Please design the cover for the lower back of a running robot's torso. It keeps dust and fingers off the electronics; it carries no load but its own weight and the knocks of a fall.

Datum: midway between the hips, x forward, z up. The cover runs from z = 222, where it stays open for cables, to z = 450, where the upper back cover continues it with the same section: about 286 mm wide and 115 mm deep behind x = 0, with 52 mm corners.

The frame's back face lies at x = -65 and has M4 threads at y = ±40, z = 232. The computer on it reaches back to x = -99.

Each flank has a removable panel, 3.2 mm thick, whose rear edge stands at x = -69.6. It must lie flush and be supported along that edge. Ten a year.

Ten pieces a year with a double-curved skin call for powder printing, in PA12. The wall is 2 mm, and at least 9 mm of air remains behind the computer.

The flank panels take up the sides, so the cover is one curved piece that ends at x = -64 on both sides. Along these edges the wall is 6 mm thick. A step 3.4 mm deep takes the panel, which leaves a ledge 6 mm wide and 2.6 mm thick under its edge, with 0.4 mm of play beside it.

The top 10 mm is also 6 mm thick, to give the bond with the upper cover a broad face. Bonded together, the two need only a few screws.

At the bottom, two 14 mm pillars reach in to the frame at x = -65. Their M4 heads sit deep inside, with 4 mm of nylon under them, so the screws clamp the pillars and don't pull on the thin skin.

The model, in FreeCAD:

```python
"""Back shell lower."""

import math
import FreeCAD as App
import Part
from FreeCAD import Vector

METRIC = {4: (0.7, 4.5, 8, 7, 3)}
RELIEF = 0.2  # the gap between a flank panel and the ledge under it
FRAME_X = 62
FRAME_T = 3
SHELL = [(222, 101, -108, 116), (300, 113, -112, 118), (400, 132, -114, 122), (500, 154, -115, 131), (600, 168, -115, 140), (680, 170, -113, 143),
         (720, 170, -104, 135), (745, 170, -88, 119), (762, 168, -68, 98), (775, 162, -38, 64)]
SHELL_WALL, SHELL_CORNER = 2, 52
SHELL_SPLIT = 450  # each half is printed in two lengths
FLANK_HALF = 70
FLANK_TOP = 505
FLANK_R = 58
FLANK_T = 3.2
FLANK_LAP = 8
LEDGE_W = 6
THICK_WALL = 6
SHELL_FEET = [(-40, 232), (40, 232)]
BACK_PINHOLES = [(x, z) for x in (-93, -78) for z in (360, 430)]


def even(rows):
    """Rows at even steps, on curves that pass through the given ones and never overshoot them: a loft through uneven sections bulges."""
    steps = [math.hypot(b[0] - a[0], max(abs(v - u) for u, v in zip(a[1:], b[1:]))) for a, b in zip(rows, rows[1:])]
    rates = [[(v - u) / h for u, v in zip(a, b)] for a, b, h in zip(rows, rows[1:], steps)]
    slopes = [rates[0], *([2 * p * q / (p + q) if p * q > 0 else 0 for p, q in zip(a, b)] for a, b in zip(rates, rates[1:])), rates[-1]]
    out, count = [], min(max(round(sum(steps) / 15), 20), 40)
    for i in range(count):
        s, k = i * sum(steps) / (count - 1), 0
        while k < len(steps) - 1 and s > steps[k]:
            s, k = s - steps[k], k + 1
        t, h = s / steps[k], steps[k]
        out.append(tuple((1 + 2 * t) * (1 - t) ** 2 * a + t * (1 - t) ** 2 * h * p + t * t * (3 - 2 * t) * b + t * t * (t - 1) * h * q
                         for a, b, p, q in zip(rows[k], rows[k + 1], slopes[k], slopes[k + 1])))
    return out


def laid(rows, wall, past):
    if wall:
        def slope(k, i):
            after, before = rows[min(k + 1, len(rows) - 1)], rows[max(k - 1, 0)]
            return (after[i] - before[i]) / (after[0] - before[0])

        inner = [(r[0], *(r[i] + wall * math.hypot(1, slope(k, i)) * (1 if i % 2 else -1) for i in range(1, 5))) for k, r in enumerate(rows)]
        inner[0] = (inner[0][0] - past, *inner[0][1:])
        inner[-1] = (inner[-1][0] + past, *inner[-1][1:])
        return even(inner)
    return even(rows)


HOOP_FOOT = FRAME_X + FRAME_T
SHELL_ROWS = [(z, -half, half, back, chest) for z, half, back, chest in SHELL]


def torso_section(z, half, deep, wall):
    """Half of the torso across z: flat flanks, a flat back, and round corners. A room reaches 1 past the seam."""
    r, seam = min(SHELL_CORNER - wall, 0.7 * deep, 0.7 * half), 1 if wall else 0
    a, b, c, d = (Vector(-x, y, z) for x, y in ((deep - r, -half), (deep, r - half), (deep, half - r), (deep - r, half)))
    start, end = Vector(seam, -half, z), Vector(seam, half, z)
    x, y = r - deep - r * math.sqrt(0.5), half - r + r * math.sqrt(0.5)
    return Part.Wire([
        Part.LineSegment(start, a).toShape(),
        Part.Arc(a, Vector(x, -y, z), b).toShape(),
        Part.LineSegment(b, c).toShape(),
        Part.Arc(c, Vector(x, y, z), d).toShape(),
        Part.LineSegment(d, end).toShape(),
        Part.LineSegment(end, start).toShape(),
    ])


def torso_body(wall=0.0):
    """The back half of the torso, or the room inside a wall."""
    rows = laid(SHELL_ROWS, wall, 1)
    if wall:  # the roof keeps its wall
        below, last, roof = rows[-2], rows[-1], SHELL[-1][0] - wall
        share = (roof - below[0]) / (last[0] - below[0])
        rows[-1] = tuple(a + share * (b - a) for a, b in zip(below, last))
    return Part.makeLoft([torso_section(z, half, -back, wall) for z, _, half, back, _ in rows], True, False, False, 8)


def flank(more=0):
    half = FLANK_HALF + more
    block = Part.makeBox(2 * half, 400, FLANK_TOP + more - 100, Vector(-half, -200, 100))
    return block.makeFillet(FLANK_R + more, [e for e in block.Edges if e.BoundBox.YLength > 399])


def pillar(diameter, y, z, foot):
    """From a frame plate out into the shell's wall."""
    (z0, _, back0, _), (z1, _, back1, _) = next(rows for rows in zip(SHELL, SHELL[1:]) if rows[1][0] > z)
    skin = back0 + (back1 - back0) * (z - z0) / (z1 - z0)
    return Part.makeCylinder(diameter / 2, -foot - (skin + SHELL_WALL / 2), Vector(-foot, y, z), Vector(-1, 0, 0))


# the wall stays thick round the flanks and at the joint of the two lengths
room = torso_body(SHELL_WALL).common(
    Part.makeBox(200 - FLANK_HALF - FLANK_LAP, 400, SHELL_SPLIT - 10, Vector(-200, -200, 0)))
core = torso_body(THICK_WALL)
recess = flank().cut(torso_body(FLANK_T + RELIEF))

shell = torso_body().common(Part.makeBox(200, 400, SHELL_SPLIT, Vector(-200, -200, 0)))
for hollow in (flank(-LEDGE_W), core, room, recess):
    shell = shell.cut(hollow)

shell = shell.fuse([pillar(14, y, z, HOOP_FOOT) for y, z in SHELL_FEET]).removeSplitter()
for y, z in SHELL_FEET:
    for diameter, end in ((METRIC[4][1], HOOP_FOOT), (METRIC[4][2], HOOP_FOOT + 4)):
        shell = shell.cut(Part.makeCylinder(diameter / 2, 200 - end, Vector(-200, y, z), Vector(1, 0, 0)))

for x, z in BACK_PINHOLES:
    pin = Part.makeCylinder(1.5, 400, Vector(x, z, -200))
    shell = shell.cut(pin.rotated(Vector(0, 0, 0), Vector(1, 0, 0), 90))

result = shell
Part.show(result)
```
